- Carries a servomotor's rotor and is also its output.
- Datum: flange face z = 0, rearward positive.
- Output end to the customer's standard: 19 k6 from −40 to 0, key 6 x 6 x 32 centred at −20, M6 centre thread.
- Front bearing: bore 20, from 12 to 26, stopped at its rear.
- Rotor pack: bore 25, from 29 to 85, pushed on from the rear against a stop.
- Rear bearing: bore 17, from 97 to 109.
- Brake hub: bore 15, from 109.5 to 140, keyed 5 x 5 x 14; it clamps the rear bearing's inner ring through a 0.5 mm shim.
- Encoder: cone 1:10, Ø9.25 at z = 144, 9 deep, with an M5 x 40 screw whose tip reaches z = 125.
- Loads: 400 N sideways at −20; 10.5 Nm peak; up to 27 kN when the hub is pressed on, with the output end on an anvil.
- 30,000 a year.

The seats step down from a 27 mm collar both ways, so every part slides on from its own end. C45 bar is turned with stock, the keyways are milled, and the seats are ground between centres.

Bearing seats are 0.01 tight, the pack's seat 0.05 and the hub's 0.03. Reliefs beside the shoulders let the grinding wheel run out. The one that the belt loads most, Ø19.4 at the rear edge of the front bearing, sees 14.7 Nm of bending, or 20 MPa.

The rear bearing's seat ends at 108.5, half a millimetre short of the ring, so the hub's clamping force reaches the ring and not the shaft.

The brake key is centred at 123 and ends at 130. There only the M5 thread lies below it, with 2 mm of wall. The 8 mm bore of the encoder's cone starts at 133; under the key it would leave 0.5.

When the hub is pressed on, 27 kN makes 155 MPa on the end face and 161 MPa in the Ø14.6 relief before the hub's seat, both below the steel's yield.

The model, in FreeCAD:

```python
"""Shaft."""

import math
import FreeCAD as App
import Part
from FreeCAD import Vector

WIDTH = 96
LEAD = 0.4
PITCH = {2.5: 0.45, 3: 0.5, 4: 0.7, 5: 0.8, 6: 1}
SHAFT_D, SHAFT_K6, SHAFT_L, CENTRE_TAP, CENTRE_MOUTH_D = 19, 0.01, 40, 16, 9
KEY_W, KEY_L, KEY_AT, KEY_DEPTH = 6, 32, -20, 3.5
COLLAR_D, CORE_SEAT_D, BRAKE_SEAT_D, BRAKE_SEAT_AT, SHAFT_END_AT = 27, 25, 15, 108.5, 144
BEARING_GRIP = 0.01
CORE_GRIP = 0.05
KEY_GRIP = 0.03
HUB_GRIP = 0.03
BRAKE_KEY_W, BRAKE_KEY_L, BRAKE_KEY_AT, BRAKE_KEY_DEPTH = 5, 14, 123, 3
TAPER_D, TAPER_L, TAPER_SLOPE, TAPER_TAP = 9.25, 9, 1 / 20, 21  # encoder taper 1:10
FRONT_BEARING, FRONT_BEARING_AT = (20, 47, 14, 28.6), 12
REAR_BEARING, REAR_BEARING_AT = (17, 40, 12, 24.4), 97
COLLAR_AT = FRONT_BEARING_AT + FRONT_BEARING[2]
ROTOR_AT = 31
ROTOR_L = 52
PLATE_T = 2


def half_section(points):
    """A closed outline of (radius, z), to be revolved about Z."""
    corners = [Vector(r, 0, z) for r, z in points]
    return Part.Face(Part.makePolygon(corners + corners[:1]))


def inside(contour):
    """All that lies inside a bored contour."""
    return half_section([(0, contour[0][1]), *contour, (0, contour[-1][1])])


def band(d0, d1, z, width):
    return half_section([(d0 / 2, z), (d1 / 2, z), (d1 / 2, z + width), (d0 / 2, z + width)])


def revolve(section):
    return section.revolve(Vector(0, 0, 0), Vector(0, 0, 1), 360)


def drill_depth(size, thread):
    return round(thread + 1.6 * PITCH[size], 1)


def tapped_hole(size, thread):
    """A blind thread down from z = 0, with its core hole."""
    core = (size - PITCH[size]) / 2
    return revolve(inside([(size / 2, 0), (size / 2, -thread), (core, -thread), (core, -drill_depth(size, thread))]))


def seat(d, start, end, lead=LEAD):
    """One diameter of the shaft, with a lead-in at its start."""
    return [(d / 2 - lead, start), (d / 2, start + (lead if end > start else -lead)), (d / 2, end)]


COLLAR_END_AT, CORE_SEAT_END_AT = ROTOR_AT - PLATE_T, ROTOR_AT + ROTOR_L + PLATE_T + 1
SHAFT_FRONT_CONTOUR = [
    *seat(SHAFT_D + SHAFT_K6, -SHAFT_L, 0, 0.8),
    *seat(FRONT_BEARING[0] + BEARING_GRIP, 0, COLLAR_AT, 0.3),
    *seat(COLLAR_D, COLLAR_AT, COLLAR_END_AT, 0.3)]
SHAFT_REAR_CONTOUR = [
    *seat(BRAKE_SEAT_D + HUB_GRIP, SHAFT_END_AT, BRAKE_SEAT_AT),
    *seat(REAR_BEARING[0] + BEARING_GRIP, BRAKE_SEAT_AT, REAR_BEARING_AT, 0.3),
    *seat(CORE_SEAT_D - 2, REAR_BEARING_AT, CORE_SEAT_END_AT),
    *seat(CORE_SEAT_D + CORE_GRIP, CORE_SEAT_END_AT, COLLAR_END_AT)]
TAPER_CONTOUR = [(TAPER_D / 2 + LEAD, SHAFT_END_AT), (TAPER_D / 2 - 0.7 * TAPER_SLOPE, SHAFT_END_AT - 0.7),
                 (TAPER_D / 2 - (TAPER_L + 1) * TAPER_SLOPE, SHAFT_END_AT - TAPER_L - 1)]
TAPER_DRILL = (8, TAPER_L + 2)
RELIEF_W = 2
FRONT_GROOVES = [(SHAFT_D - 0.6, -RELIEF_W, RELIEF_W), (FRONT_BEARING[0] - 0.6, COLLAR_AT - RELIEF_W, RELIEF_W)]
REAR_GROOVES = [(CORE_SEAT_D - 0.4, COLLAR_END_AT, 0.5), (REAR_BEARING[0] - 0.6, REAR_BEARING_AT, RELIEF_W), (BRAKE_SEAT_D - 0.4, BRAKE_SEAT_AT, 0.5)]
KEYWAYS = [(KEY_W - KEY_GRIP, KEY_L, KEY_AT, SHAFT_D / 2 - KEY_DEPTH),
           (BRAKE_KEY_W - KEY_GRIP, BRAKE_KEY_L, BRAKE_KEY_AT, BRAKE_SEAT_D / 2 - BRAKE_KEY_DEPTH)]


def keyway(width, length, middle, floor):
    """A round-ended slot along Z, from its floor outwards along Y."""
    r = width / 2
    low, high = middle - length / 2 + r, middle + length / 2 - r
    a, b = Vector(r, floor, low), Vector(r, floor, high)
    c, d = Vector(-r, floor, high), Vector(-r, floor, low)
    outline = Part.Wire([
        Part.LineSegment(a, b).toShape(),
        Part.Arc(b, Vector(0, floor, high + r), c).toShape(),
        Part.LineSegment(c, d).toShape(),
        Part.Arc(d, Vector(0, floor, low - r), a).toShape()])
    return Part.Face(outline).extrude(Vector(0, width, 0))


shaft = revolve(inside([*SHAFT_FRONT_CONTOUR, *SHAFT_REAR_CONTOUR[::-1]]))
for d, start, width in FRONT_GROOVES + REAR_GROOVES:
    shaft = shaft.cut(revolve(band(d, WIDTH, start, width)))

centre = tapped_hole(6, CENTRE_TAP)
centre.Placement = App.Placement(Vector(0, 0, -SHAFT_L), App.Rotation(Vector(1, 0, 0), 180))
shaft = shaft.cut(centre)
mouth_depth = CENTRE_MOUTH_D / 2 / math.tan(math.radians(60 / 2))
shaft = shaft.cut(Part.makeCone(CENTRE_MOUTH_D / 2, 0, mouth_depth, Vector(0, 0, -SHAFT_L)))

shaft = shaft.cut(tapped_hole(5, TAPER_TAP).translated(Vector(0, 0, SHAFT_END_AT)))
shaft = shaft.cut(Part.makeCylinder(TAPER_DRILL[0] / 2, TAPER_DRILL[1], Vector(0, 0, SHAFT_END_AT - TAPER_DRILL[1])))
shaft = shaft.cut(revolve(inside(TAPER_CONTOUR)))

for width, length, middle, floor in KEYWAYS:
    shaft = shaft.cut(keyway(width, length, middle, floor))

result = shaft.removeSplitter()
Part.show(result)
```
